To tilt a camera head from 10 degrees down to 20 up, a worm on the head climbs round this toothed piece, which itself stays still on the neck until a pet pushes too hard. The datum is the tilt axis: a 4 mm steel pin must be held fast there between neck ears 18.9 mm apart, the worm (module 0.8, 20 degree pressure angle, 11.2 mm pitch diameter, single start) stands upright 25.6 mm behind it, and a greased slider 6 mm wide presses up with 90 N from 4 mm below it and must hold about 0.5 N m without play, then let the piece rock. A home switch needs a 4 x 2 mm magnet 13.5 mm behind and 3 mm above the axis; the teeth see up to 0.6 N m, and 20,000 a year are needed.

The centre distance leaves a pitch radius of 25.6 - 5.6 = 20 mm, so a full wheel would have 50 teeth. I mould only eight. They reach from 29 degrees below level to 22 above, and the worm uses 20 below to 10 above, so there is always a spare tooth at each end.

Acetal slides well on a metal worm and on the slider. At 0.6 N m the tooth force is 30 N. On one tooth 4 mm wide, with a form factor of 0.4, that is about 23 MPa, which acetal stands.

The foot is flat for 5.5 mm each way from the middle. To rock, the piece must push the slider down with one end, so 90 N x 5.5 mm = 0.5 N m holds it, and 1 mm corner radii let it roll over. Hubs fill the gap between the ears with about 0.3 mm a side. The bore is 3.9 mm in the middle and grips the pin there. The magnet sits under a staked lip.

CAD program (build123d, mm):

```python
"""Tilt sector. Origin on the tilt axis, which is z; the teeth point along +x, and the detent bears on the flat foot at -y."""

import math
from build123d import *

WALL = 2.4
DRAFT = math.tan(math.radians(0.6))
CUT = Mode.SUBTRACT
SIDES = (-1, 1)
NECK_W = 23.4
PIVOT_D = 4
MODULE = 0.8
PRESSURE_ANGLE = 20
SECTOR_TEETH = 50
DETENT_AT, DETENT_HALF, DETENT_R, DETENT_W = 4, 5.5, 1, 6     # the sector's flat foot: depth under the pivot, half length, corner radius, width
LIP = 0.5                                                                     # staked over a magnet


def rod(start, way, d, length, d_end=None):
    plane = Plane(start, z_dir=way)
    return Solid.make_cylinder(d / 2, length, plane) if d_end is None else Solid.make_cone(d / 2, d_end / 2, length, plane)


def post(x, y, d, tip, root):
    """An upright boss or core pin, d across at its tip and drafted toward its root."""
    return rod((x, y, tip), (0, 0, root - tip), d, abs(root - tip), d + 2 * DRAFT * abs(root - tip))


def outline(corners, r=0.0, on=Plane.XY):
    face = Face(Wire.make_polygon([Vector(*c) for c in corners]))
    face = face if face.normal_at().Z > 0 else -face
    return on * (face.fillet_2d(r, face.vertices()) if r else face)


def both_sides(half):
    return [*half, *((-x, y) for x, y in half[::-1])]


SECTOR_MAGNET = (13.5, 3)


def magnet_seat(x, y, face, way):
    """A pocket for a 4 x 2 magnet, under the lip that is heat-staked over it; way: +1 or -1, out of the face."""
    return [rod((x, y, face - way * LIP), (0, 0, -way), 4.05, 2), rod((x, y, face - way * 2 * LIP), (0, 0, way), 4 - 2 * LIP, 2 * LIP + 0.1)]


pitch_r, step, pressure = MODULE * SECTOR_TEETH / 2, 2 * math.pi / SECTOR_TEETH, math.radians(PRESSURE_ANGLE)
involute = lambda a: math.tan(a) - a
half = lambda r: (math.pi * MODULE / 2 - 0.14) / (2 * pitch_r) + involute(pressure) - involute(math.acos(pitch_r * math.cos(pressure) / r))
radii = (pitch_r - 1.25 * MODULE, pitch_r, pitch_r + MODULE)
flank = lambda k, s: [(r * math.cos(k * step + s * half(r)), r * math.sin(k * step + s * half(r))) for r in radii]
teeth, toe = range(-4, 4), DETENT_HALF + DETENT_R
with BuildPart() as sector:
    with BuildSketch():
        with BuildLine():
            for k in teeth:
                ThreePointArc(*flank(k, -1))
                Line(flank(k, -1)[2], flank(k, 1)[2])
                ThreePointArc(*flank(k, 1))
                if k != teeth[-1]:
                    Line(flank(k, 1)[0], flank(k + 1, -1)[0])
            Polyline(flank(teeth[-1], 1)[0], (0, 4.5), (0, -2.5), (toe, -2.5), (9.4, -1.5), (11.9, -1.3), (14.3, -4.6), flank(teeth[0], -1)[0])
        make_face()
    extrude(amount=2, both=True)
    with BuildSketch() as foot:
        add(outline(both_sides([(2.5, 0.5), (toe, -2), (toe, -DETENT_AT)])))
        fillet(foot.vertices().group_by(Axis.Y)[0], DETENT_R)
    extrude(amount=DETENT_W / 2, both=True)
    add([post(0, 0, 7, s * (NECK_W / 2 - WALL - 0.15), 0) for s in SIDES])
    add([post(0, 0, PIVOT_D - 0.1, 0, s * 10) for s in SIDES], mode=CUT)
    add(magnet_seat(*SECTOR_MAGNET, 2, 1), mode=CUT)

result = sector.part
```
